Inside a hollow robot joint this tube turns with the slow output, guards a bundle of cables about 10.5 mm thick from the motor shaft spinning round it at 3,000 rpm, and carries the output's magnetic encoder ring at its far end; each robot has two, so 60 are needed a year. Measured back from the reducer's output face, the tube is held in a 15 mm bore from 0 to 15.5 mm, passes through the shaft's 17.5 mm bore from 16 to 104.5 mm, and runs in a ball bearing of 15 mm bore from 105 to 109 mm, with the encoder ring, of 15.05 mm bore, bonded on directly behind it up to 111.5 mm. It carries no load but the ring and the cables' rubbing, and must run true enough for the encoder.

The tube has to fit between the cables and the spinning shaft. Stock stainless tube, 15.875 mm across with a 1.65 mm wall, leaves a 12.6 mm bore for the cables and 0.8 mm of air to the shaft all round. Type 304 is barely magnetic, so it suits a place beside a magnetic ring.

It is turned to 111.5 mm, and only its two ends are ground. The front journal, 15.015 mm across and 15.5 mm long, is pressed into the reducer's bore, so the tube follows the output without play. The rear one, 15.006 mm, takes the bearing with a light press; the encoder ring slips on behind it with 0.04 mm of play and is bonded.

Between them the tube keeps its stock diameter. That leaves a shoulder 0.4 mm high at each journal, which sets how far the tube goes into the reducer and where the bearing sits. The wall under the journals is still 1.2 mm.

CAD program (build123d, mm):

```python
"""Large cable tube. z runs toward the output: the reducer's output face is z = -6, and the encoder ring's end is z = -117.5."""

from dataclasses import dataclass
from build123d import *

CUT = Mode.SUBTRACT
X = Vector(1, 0, 0)
Z = Vector(0, 0, 1)
PITCH = {2: 0.4, 2.5: 0.45, 3: 0.5, 4: 0.7, 5: 0.8, 6: 1, 8: 1.25, 12: 1.75}
TAP_DRILL = {2: 1.6, 2.5: 2.05, 3: 2.5, 4: 3.3, 5: 4.2, 6: 5, 8: 6.8, 12: 10.2}


@dataclass(frozen=True)
class Drilled:
    """A hole that enters at a point. kind: plain, tapped (d is the thread), reamed, or flat (a counterbore)."""

    at: Vector
    along: Vector
    d: float
    depth: float
    kind: str = "plain"
    sunk: float = 0
    through: bool = True

    @property
    def pilot_depth(self):
        return self.depth + (3 * PITCH[self.d] if self.kind == "tapped" and not self.through else 0)


def ring_of(count, radius, start=0, z=0):
    return [Vector(radius, 0, z).rotate(Axis.Z, start + 360 * k / count) for k in range(count)]


def drill(holes):
    """Cuts the holes from the piece that is being built."""
    tools = []
    for hole in holes:
        r = hole.d / 2
        side = [(0, -1), (r, -1)]
        if hole.sunk:
            side = [(0, -8), (hole.sunk / 2 + 2, -8), (hole.sunk / 2 + 2, -2), (r, hole.sunk / 2 - r)]
        side.append((r, hole.depth))
        if hole.pilot_depth > hole.depth:
            r = TAP_DRILL[hole.d] / 2
            side += [(r, hole.depth), (r, hole.pilot_depth)]
        side.append((0, hole.pilot_depth + (0 if hole.through or hole.kind == "flat" else 0.6 * r)))
        half = Face(Wire.make_polygon([(x, 0, z) for x, z in side]))
        tools.append(Plane(hole.at, z_dir=hole.along) * Solid.revolve(half, 360, Axis.Z))
    if tools:
        add(tools, mode=CUT)


def half_section(points):
    """The half section of a round piece, from (diameter, z) corners; a third number chamfers that corner."""
    corners = []
    for k, (d, z, *edge) in enumerate(points):
        here = Vector(d / 2, z)
        beside = [Vector(p[0] / 2, p[1]) for p in (points[k - 1], points[(k + 1) % len(points)])]
        corners += [here + (p - here).normalized() * edge[0] for p in beside] if edge else [here]
    return Plane.XZ * Face(Wire.make_polygon(corners))


SEAM = 1  # gap between two links
LIP = 1.2  # of the end cap, before the rear bearing
FLOAT = 0.8  # the room for the wave spring, before the front bearing
PILOT = 1.5  # height of the reducer's centring steps
TUBE_FITS = (0.006, 0.015)  # of the cable tube: k5 in its bearing, pressed into the reducer
DOWEL_FITS = (-0.02, 0.03)  # of a dowel's hole: where it is pressed in, and where it slips
BOARD_T = 1.6
KEY_SEAT = 1.2
SOCKETS = {"bus out": 0, "encoder": 90, "motor": 150, "brake": 210, "supply": 270, "bus in": 340}  # degrees round a drive board


@dataclass(frozen=True)
class Module:
    name: str
    gear: tuple  # strain-wave reducer: flange, body, output hub and flexspline across; height; flange thickness
    mount: tuple  # screws into the link: circle, count, thread, length
    output: tuple  # screws into the reducer's output: circle, count, thread, length
    can: float  # motor housing across
    plate: float  # its flange
    motor: tuple  # stator outside and bore, magnet bore, stack, end turns
    bearing: tuple  # bore, outside, width, inner ring
    hollow: float  # bore of the rotor shaft
    tube: tuple  # cable tube: outside, wall
    brake: tuple  # height, disc, screw thread and length, circle of the encoder's screws
    flange: tuple  # output flange: outside, inside, height over the mouth, web
    link: tuple  # screws into that flange: thread, circle of the axial ones
    seal: tuple  # lip seal: outside, width
    ratio: int
    bus: float  # radius of the drive board's supply and bus sockets
    standoff: float  # under the drive board
    front_seal: tuple  # on the rotor shaft, in the motor housing: outside, width
    tip_seal: tuple  # on the rotor shaft's tip, in the reducer's output: bore, outside, width
    circlip: tuple  # DIN 471, before the wave generator and behind the brake's hub: groove across, groove's width, thickness
    tube_bearing: tuple  # bore, outside, width
    dowel: float  # across; four times as long
    cone: tuple  # cone screws round the output flange: thread, length

    @property
    def z_out(self):
        return -self.seal[1]

    @property
    def z_gear(self):
        return self.z_out - self.gear[4]

    @property
    def z_ledge(self):
        return self.z_gear - self.plate

    @property
    def z_seat(self):
        return self.z_gear + PILOT - self.front_seal[1] - 0.5

    @property
    def z_front(self):
        return self.z_seat - FLOAT - self.bearing[2]

    @property
    def z_stator(self):
        return self.z_front - 1 - self.motor[4]

    @property
    def z_rear(self):
        return self.z_stator - self.motor[3] - self.motor[4] - 1

    @property
    def z_brake(self):
        return self.z_rear - LIP - self.bearing[2]

    @property
    def z_encoder(self):
        return self.z_brake - self.brake[0]

    @property
    def z_tail(self):
        return self.z_encoder + 3.5 + self.circlip[1]  # the back of the brake's hub

    @property
    def z_board(self):
        return self.z_encoder - BOARD_T - self.standoff

    @property
    def z_radial(self):
        return (self.flange[2] + SEAM) / 2

    @property
    def nose(self):
        return self.bearing[0] - 1

    @property
    def shoulder(self):
        return self.bearing[3] - 0.8  # bears on a bearing's inner ring only

    @property
    def z_hub(self):
        return self.z_gear + self.gear[5] + 2

    @property
    def z_nose(self):
        return self.z_hub + self.circlip[1] + (self.nose - 4) / 10  # the land beyond the groove, to DIN 471

    @property
    def z_tip(self):
        return self.z_nose + 0.7 + self.tip_seal[2]

    def keys(self):
        """Where the keys of the brake's hub and of the wave generator lie on the rotor shaft; z looks out of the keyway."""
        return [Plane((self.nose / 2 - KEY_SEAT, 0, z), Z, X) for z in (self.z_tail + 4, self.z_hub - 3)]

    def socket(self, name, z=0):
        """Where a lead meets the drive board."""
        return ring_of(1, self.motor[0] / 2 - 3.5 if name in ("motor", "brake", "encoder") else self.bus, SOCKETS[name], z)[0]

    def mount_points(self, z):
        return ring_of(self.mount[1], self.mount[0] / 2, 180 / self.mount[1], z)

    def output_points(self, z):
        return ring_of(self.output[1], self.output[0] / 2, 0, z)

    def brake_points(self, z):
        return ring_of(3, (self.can + self.motor[0]) / 4, 0, z)

    def encoder_points(self, z):
        return ring_of(3, self.brake[4] / 2, 60, z)

    def axial_points(self, z):
        return ring_of(6, self.link[1] / 2, 30, z)

    def radial_ways(self):
        return ring_of(6, 1)

    @property
    def pin_shank(self):
        return self.plate / 2 + 2 * self.dowel  # of the diamond pin at the mount: round in the link and the motor housing, relieved in the reducer

    def dowel_point(self, where, z):
        """One dowel clocks each face between the two links: at the mount, the reducer's output and the flange's rim."""
        circle, angle = {"mount": (self.mount[0], 0), "output": (self.output[0], 30), "rim": ((self.flange[0] + self.flange[1]) / 2, 15)}[where]
        return ring_of(1, circle / 2, angle, z)[0]

    def dowel_hole(self, where, z, along, depth, pressed=False, through=False):
        return [Drilled(self.dowel_point(where, z), along, self.dowel + DOWEL_FITS[not pressed], depth, "reamed", through=through)]


LARGE = Module("Large", (110, 88, 68, 62, 36, 10), (100, 8, 4, 25), (52, 6, 6, 20), 86, 5, (69, 42, 34, 18, 6), (25, 37, 7, 28.8), 17.5, (15.875, 1.65), (18, 52, 3, 25, 72), (100, 72, 17, 10), (5, 86), (112, 6), 101, 32,
               standoff=12, front_seal=(32, 4), tip_seal=(22, 28, 4), circlip=(22.9, 1.3, 1.2), tube_bearing=(15, 21, 4), dowel=4, cone=(6, 12))


def tube_ends(m):
    return m.z_encoder - m.tube_bearing[2] - 2.5, m.z_out


def cable_tube_section(m, stock=0):
    """A journal with a shoulder at each end: for its bearing, and for the reducer's output. stock: for grinding."""
    (tail, head), outside, bore = tube_ends(m), m.tube[0], m.tube[0] - 2 * m.tube[1]
    rear, front = (m.tube_bearing[0] + fit + stock for fit in TUBE_FITS)
    return [(rear, tail, 0.3), (rear, m.z_encoder), (outside, m.z_encoder), (outside, m.z_tip + 0.5), (front, m.z_tip + 0.5), (front, head, 0.3), (bore, head, 0.3), (bore, tail, 0.3)]


def along(*rows):
    """Rows (station, from, to, half, full) for the arm's cast links; this tube doesn't use them."""
    return [(u, v0, u, v1, half, full) for u, v0, v1, half, full in rows]


m = LARGE
points = cable_tube_section(m)
holes = ()

with BuildPart() as piece:
    revolve(half_section(points), Axis.Z)
    drill(holes)

result = piece.part
```
